This toothed pulley drives the input of a robot's forearm gear, whose shaft is hollow because cables run through it.

- Shaft: Ø33 mm outside, 26 inside, ending 22.5 behind a shoulder, which is the datum. It has two flats, 0.5 deep and 90° apart, centred 5 from the shoulder.
- Belt: HTD 5M, 9 wide, its middle 16.25 from the shoulder. It comes from a 32-tooth pulley with side flanges, 69.7 away.
- Ratio: 1.25 to 1, slower.
- Assembly: the belt already hangs in place when shaft and pulley are pushed into it endways.
- Torque: the joint peaks at 400 N m, through a 100:1 gear of 75 % efficiency, so 5.3 N m.
- Speed: 3,700 rpm.
- Quantity: 300 a year.

A ratio of 1.25 from 32 teeth gives 40, and a tooth diameter of 62.5 mm. The belt is already in place when the pulley arrives, so the leading side can have no flange. I leave off both, as the motor's pulley guides the belt. I make the toothed face 12.5 wide, so the 9 mm belt has room to settle.

The hollow shaft's wall is only 3.5 mm, too thin for a keyway, and it offers two flats instead. A hub of Ø45, 10 long, lies against the shoulder and carries two M4 set screws over them. Its wall is 6 mm, which gives the threads 1.5 diameters. At 5.3 N m the screws hold 5.3 / 0.0165 = 320 N between them.

Aluminium 6061-T6 keeps the spinning mass low and is strong enough for the belt's pull of about 170 N. The blank is turned from bar, then the grooves are milled and the screw holes tapped in a jig.

The part in build123d (millimetres):

```python
"""Hollow pulley."""

import math
from typing import NamedTuple
from build123d import *

LEAD_IN = 0.6
TAP_DRILL = {3: 2.5, 4: 3.3, 5: 4.2, 6: 5, 8: 6.8, 10: 8.5, 12: 10.2}
MARK_D, MARK_DEPTH = 4, 5  # of mastering holes; this pulley has none
BELT_PITCH = 5
PITCH_LINE = 0.57
TOOTH_WIDTH = 3.175
TOOTH_DEPTH = 2.2
HOLLOW_TEETH = 40
HOLLOW_SHAFT = 33
HOLLOW_HUB_D = 45
HOLLOW_HUB = 10
HOLLOW_FACE = 12.5


def sin(angle):
    return math.sin(math.radians(angle))


def cos(angle):
    return math.cos(math.radians(angle))


def tan(angle):
    return math.tan(math.radians(angle))


def polar(r, angle, centre=(0, 0)):
    return centre[0] + r * cos(angle), centre[1] + r * sin(angle)


def spot(side, level, u, v):
    """A point of a face that looks toward side ("+X" to "-Z"); u and v are the other two coordinates."""
    return Vector({"X": (level, u, v), "Y": (u, level, v), "Z": (u, v, level)}[side[1]])


def face_plane(side, level, u=0, v=0):
    return Plane(spot(side, level, u, v), x_dir=spot(side, 0, 1, 0), z_dir=spot(side, int(side[0] + "1"), 0, 0))


def places(holes):
    return [face_plane(holes.side, holes.level, *point).location for point in holes.points]


def revolved(profile):
    """A solid about z through (radius, z) points."""
    with BuildPart() as part:
        with BuildSketch(Plane.XZ):
            Polygon(*profile, align=None)
        revolve(axis=Axis.Z)
    return part.part


class Port(NamedTuple):
    """A tapped cross hole, drilled in a jig along -z of its place."""

    place: Location
    size: int
    depth: float
    drilled: float

    def tool(self):
        r, core = self.size / 2, TAP_DRILL[self.size] / 2
        return revolved([(0, 1), (r, 1), (r, -self.depth), (core, -self.depth), (core, -self.drilled), (0, -self.drilled - core / tan(59))])


class Mark(NamedTuple):
    """A mastering hole, drilled in a jig along -z of its place."""

    place: Location

    def tool(self):
        r = MARK_D / 2
        return revolved([(0, 2), (r, 2), (r, -MARK_DEPTH), (0, -MARK_DEPTH - r / tan(59))])


def radial(r, angle, z, centre=(0, 0)):
    """A place on a cylinder about z, looking outward."""
    return Plane((*polar(r, angle, centre), z), x_dir=(0, 0, 1), z_dir=(*polar(1, angle), 0)).location


def machine(*features):
    """Cuts faces, seats and holes into the part that is being built."""
    for feature in features:
        tool = feature.tool()
        with Locations(*([feature.place] if isinstance(feature, (Port, Mark)) else places(feature))):
            add(tool, mode=Mode.SUBTRACT)


class Turned(NamedTuple):
    """A stepped round piece from start along z: (diameter, z where it ends) outside and inside; outer corners are chamfered.
    One outer step may begin with a cone: (its number, small diameter, angle)."""

    start: float
    outside: list
    inside: list = ()
    edge: float = LEAD_IN
    cone: tuple = ()

    def contour(self, inner=False):
        """(radius, z) points of the outside or the bore, with z rising."""
        steps, sign = (self.inside, -1) if inner else (self.outside, 1)
        points, z0 = [], self.start
        for k, (d, z1) in enumerate(steps):
            ends = []
            for other, z, way in ((k - 1, z0, 1), (k + 1, z1, -1)):
                drop = sign * (d - steps[other][0]) / 2 if 0 <= other < len(steps) else self.edge * 2
                edge = min(self.edge, drop / 2) if d and drop > 0 else 0
                ends.append([(d / 2 - sign * edge, z), (d / 2, z + way * edge)] if edge else [(d / 2, z)])
            if self.cone and self.cone[0] == k and not inner:
                _, small, angle = self.cone
                ends[0] = [(small / 2, z0), (d / 2, z0 + (d - small) / 2 / tan(angle))]
            points += ends[0] + ends[1][::-1]
            z0 = z1
        return points

    def solid(self):
        bore = self.contour(True) if self.inside else [(0, self.start), (0, self.outside[-1][1])]
        return revolved(self.contour() + bore[::-1])


def pulley_d(teeth):
    return round(teeth * BELT_PITCH / math.pi - 2 * PITCH_LINE, 1)


def belt_grooves(teeth, start, end):
    """Cuts the grooves of a toothed pulley."""
    with BuildSketch(Plane.XY.offset(start)) as grooves:
        with PolarLocations(pulley_d(teeth) / 2 - TOOTH_DEPTH + 3, teeth):
            SlotOverall(6, TOOTH_WIDTH)
    extrude(grooves.sketch, end - start, mode=Mode.SUBTRACT)


HOLLOW_PULLEY = Turned(0, [(HOLLOW_HUB_D, HOLLOW_HUB), (pulley_d(HOLLOW_TEETH), HOLLOW_HUB + HOLLOW_FACE)], [(HOLLOW_SHAFT, HOLLOW_HUB + HOLLOW_FACE)], 0.3)
HOLLOW_WALL = (HOLLOW_HUB_D - HOLLOW_SHAFT) / 2
HOLLOW_PORTS = [Port(radial(HOLLOW_HUB_D / 2, angle, HOLLOW_HUB / 2), 4, HOLLOW_WALL + 1.8, HOLLOW_WALL + 3) for angle in (0, 90)]

with BuildPart() as part:
    add(HOLLOW_PULLEY.solid())
    belt_grooves(HOLLOW_TEETH, HOLLOW_HUB, HOLLOW_HUB + HOLLOW_FACE)
    machine(*HOLLOW_PORTS)

result = part.part
```
